On a dividing head, 40 turns of a crank make one turn of the spindle, and a fixed plate behind the crank marks off the fractions of a turn; this one offers 15, 16, 17, 18, 19 and 20 equal steps. The crank's sprung pin has a 2.97 mm point, enters the plate by 3.5 mm and can be set anywhere from 27 to 50 mm from the crank's axis, which runs 65 mm above the milling table. The plate seats on a 40 mm face with a 19.97 mm spigot and three M4 threads on a 32 mm circle, two sector arms turn flat against its front around the same spigot, and chips and coolant reach it; 1,500 a year.

Six step counts need six circles of holes within the pin's reach. I space them 4 mm apart, at radii from 27 to 47 mm. Steps of 5 mm would put the last at 52 mm, beyond the pin, and at 3 mm the holes' mouths could run into each other.

The holes are reamed to 3 mm H7, a stock size, with 0.03 to 0.04 mm of play on the pin; a drill alone can cut 0.05 mm or more oversize. Their mouths open to 3.4 mm to lead the point in, which still leaves a land of 0.6 mm between circles. The holes go right through, so chips can be pushed out.

The plate is C45, turned to 100 mm, drilled, reamed and stamped, then ground on its faces. That diameter closes the outer circle with a rim and stays 15 mm above the table. At 6.5 mm thick, it is deeper than the pin's entry.

A 20 mm bore centres it on the spigot. The three screw holes are countersunk to 9.2 mm, because the sector arms sweep over the heads.

Neighbouring circles differ by a single hole, so a bare plate wouldn't show which is which. Each circle's count is therefore stamped on the front in figures 2 mm high, beside the row where all six circles have a hole in line. The land between circles is too narrow for them, but along each circle the next hole is at least 11 mm away, so they are centred 5 mm from the row. They are stamped before grinding, so that no burr lifts the sector arms, and are still 0.2 mm deep after it.

The part in build123d (millimetres):

```python
"""Dividing plate."""

from build123d import *

CLEAR = {4: 4.5, 5: 5.5, 6: 6.6, 10: 11}
SUNK_HEAD = 9.2  # countersink for ISO 10642 M4
EDGE = 0.5
BREAK = 0.3
SPIGOT_D = 20
PLATE_D = 100
PLATE_T = 6.5
PLATE_SCREWS = (16, 3, -25)
CIRCLE_R, HOLES_A, HOLE_D, HOLE_BREAK, FIRST_HOLE = range(27, 48, 4), range(15, 21), 3, 0.2, 94
COUNT_SIZE, COUNT_AT, COUNT_DEPTH = 2.8, 5, 0.2  # this type size gives figures 2 mm high; depth after grinding
DOWN = (Align.CENTER, Align.CENTER, Align.MAX)


def section(*corners):
    """Half section about Z; a corner is (diameter, z) or (diameter, z, chamfer)."""
    with BuildSketch(Plane.XZ) as sketch:
        Polygon(*[(d / 2, z) for d, z, *_ in corners], align=None)
        for d, z, *size in corners:
            if any(size):
                chamfer(sketch.vertices().sort_by_distance((d / 2, z))[0], *size)
    return sketch.sketch


def ring(bore, outside, start, end, edge=EDGE):
    return section((bore, start, edge), (outside, start, edge), (outside, end, edge), (bore, end, edge))


def drill(d, depth):
    Cylinder(d / 2, depth, align=DOWN, mode=Mode.SUBTRACT)


def countersink(d, mouth):
    Cone(d / 2, mouth / 2, (mouth - d) / 2, align=DOWN, mode=Mode.SUBTRACT)


def break_mouth(d, size=BREAK):
    countersink(d, d + 2 * size)


counts = HOLES_A

with BuildPart() as plate:
    revolve(ring(SPIGOT_D, PLATE_D, -PLATE_T, 0), Axis.Z)
    front, back = Location(), Location((0, 0, -PLATE_T), (180, 0, 0))
    with Locations([at for count, radius in zip(counts, CIRCLE_R) for at in PolarLocations(radius, count, FIRST_HOLE)]):
        drill(HOLE_D, PLATE_T)
        with Locations(front, back):
            break_mouth(HOLE_D, HOLE_BREAK)
    with PolarLocations(*PLATE_SCREWS):
        drill(CLEAR[4], PLATE_T)
        countersink(CLEAR[4], SUNK_HEAD)
        with Locations(back):
            break_mouth(CLEAR[4], HOLE_BREAK)
    with BuildSketch():  # each circle's count, beside the row of first holes
        for count, radius in zip(counts, CIRCLE_R):
            with Locations(Rot(0, 0, FIRST_HOLE - 90) * Pos(COUNT_AT, radius)):
                Text(str(count), COUNT_SIZE)
    extrude(amount=-COUNT_DEPTH, mode=Mode.SUBTRACT)

result = plate.part
```
